A stepper motor drives three planet gears through this pinion. It sits on the end of the motor's shaft, a nose 4.98 mm in diameter and 13 mm long that ends at a shoulder. Measure from that shoulder.

The planets have 27 teeth, module 0.5, pressure angle 20°, and their centres lie 11.25 mm from the shaft's. They occupy 0.3 to 8.8 mm. From 9.4 to 13.9 mm the pinion turns inside a hollow 10 mm across. On assembly it passes through an 11 mm hole and slides in between the planets.

The torque is 0.7 N m in service and 1.35 N m when the brake grips, in both directions, at up to 1,800 rpm. Thin the teeth by 0.03 mm for backlash. Grease lubrication; 3,000 a year.

With 27-tooth planets at 11.25 mm, the sun gets 18 teeth and a tip circle of 10 mm, which passes the 11 mm hole. The teeth run 9 mm from the shoulder and so cover the planets fully.

When the brake grips, each mesh carries 1.35 / 0.0045 / 3 = 100 N, about 700 MPa of contact pressure. That calls for 16MnCr5, hobbed, case-hardened and ground.

Only 1.4 mm of metal lies between the 5 mm bore and the roots. A press fit would stretch that thin rim, so the sun slips on and is bonded. A 1.5 mm spring pin through the hub backs up the bond: 270 N on each of its two shear planes, where it stands about 790.

The hub is 4 mm long and 7.6 mm across, just under the root circle, so the hob runs out over it. It stays soft, so that the pin's hole can be drilled through hub and shaft together.

The part in FreeCAD (millimetres):

```python
"""Sun."""

import math
import FreeCAD as App
import Part
from FreeCAD import Vector

EDGE = 0.3  # edge break and lead-in
MODULE, PRESSURE_ANGLE, BACKLASH = 0.5, 20, 0.03
SUN_TEETH = 18
SUN_W = 9
SUN_BORE = 5
SUN_HUB_D = 7.6
SUN_HUB_L = 4
CROSS_PIN_D = 1.5
CROSS_PIN_Z = SUN_W + SUN_HUB_L / 2


def polar(radius, angle):
    a = math.radians(angle)
    return Vector(radius * math.cos(a), radius * math.sin(a), 0)


def tip_d(teeth):
    return MODULE * (teeth + 2)


def contour(steps, inside=False):
    """A turned contour as (radius, z) points, with its chamfers cut."""
    face = 1 if inside else -1
    corners = [(d / 2, z, rest[0] if rest else 0) for d, z, *rest in steps]
    with_faces = [(corners[0][0] + face, corners[0][1]), *corners, (corners[-1][0] + face, corners[-1][1])]
    points = []
    for before, (r, z, size), after in zip(with_faces, corners, with_faces[2:]):
        for other in (before, after) if size else ():
            length = math.hypot(other[0] - r, other[1] - z)
            points.append((r + (other[0] - r) * size / length, z + (other[1] - z) * size / length))
        if not size:
            points.append((r, z))
    return points


def half_section(outside, inside):
    """The half section of a turned piece, to be revolved about z."""
    # drawn on +y, so that the seam falls in a tooth gap and clear of the cross pin
    points = [Vector(0, r, z) for r, z in contour(outside) + contour(inside, True)[::-1]]
    return Part.Face(Part.makePolygon(points + points[:1]))


def plain(d, length, edge=EDGE):
    return [(d, 0, edge), (d, length, edge)]


def flank(teeth, r_from, r_to, thicker):
    """(radius, angle from the tooth's middle) along an involute flank."""
    pitch_r = MODULE * teeth / 2
    base_r = pitch_r * math.cos(math.radians(PRESSURE_ANGLE))
    involute = lambda r: math.tan(a := math.acos(base_r / r)) - a
    half = (math.pi * MODULE / 2 + thicker) / (2 * pitch_r) + involute(pitch_r)
    start = max(r_from, base_r)
    return [(r, math.degrees(half - involute(r))) for r in (start + (r_to - start) * k / 4 for k in range(5))]


def arc(radius, start, size):
    return Part.Arc(polar(radius, start), polar(radius, start + size / 2), polar(radius, start + size)).toShape()


def gear(teeth, root_d, top_d, thicker):
    """A spur gear's face, with a tooth on +x."""
    side, pitch = flank(teeth, root_d / 2, top_d / 2, thicker), 360 / teeth
    foot, top = side[0][1], side[-1][1]
    edges = []
    for middle in (k * pitch for k in range(teeth)):
        for way in (-1, 1):
            curve = Part.BSplineCurve()
            curve.interpolate([polar(r, middle + way * a) for r, a in side])
            edges.append(curve.toShape())
            if side[0][0] > root_d / 2:
                edges.append(Part.makeLine(polar(root_d / 2, middle + way * foot), polar(side[0][0], middle + way * foot)))
        edges.append(arc(top_d / 2, middle - top, 2 * top))
        edges.append(arc(root_d / 2, middle + foot, pitch - 2 * foot))
    return Part.Face(Part.Wire(Part.sortEdges(edges)[0]))


def tooth_gaps(teeth, width):
    teeth_face = gear(teeth, MODULE * (teeth - 2.5), tip_d(teeth) + MODULE / 5, -BACKLASH)
    return Part.makeCylinder(tip_d(teeth) / 2 + MODULE, width).cut(teeth_face.extrude(Vector(0, 0, width)))


SUN_L = SUN_W + SUN_HUB_L
SUN_OUTSIDE = [*plain(tip_d(SUN_TEETH), SUN_W), (SUN_HUB_D, SUN_W), (SUN_HUB_D, SUN_L, EDGE)]

sun = half_section(SUN_OUTSIDE, plain(SUN_BORE, SUN_L)).revolve(Vector(0, 0, 0), Vector(0, 0, 1), 360)
sun = sun.cut(tooth_gaps(SUN_TEETH, SUN_W))
cross_pin = Part.makeCylinder(CROSS_PIN_D / 2, 2 * SUN_HUB_D, Vector(-SUN_HUB_D, 0, CROSS_PIN_Z), Vector(1, 0, 0))
sun = sun.cut(cross_pin)

result = sun
Part.show(result)
```
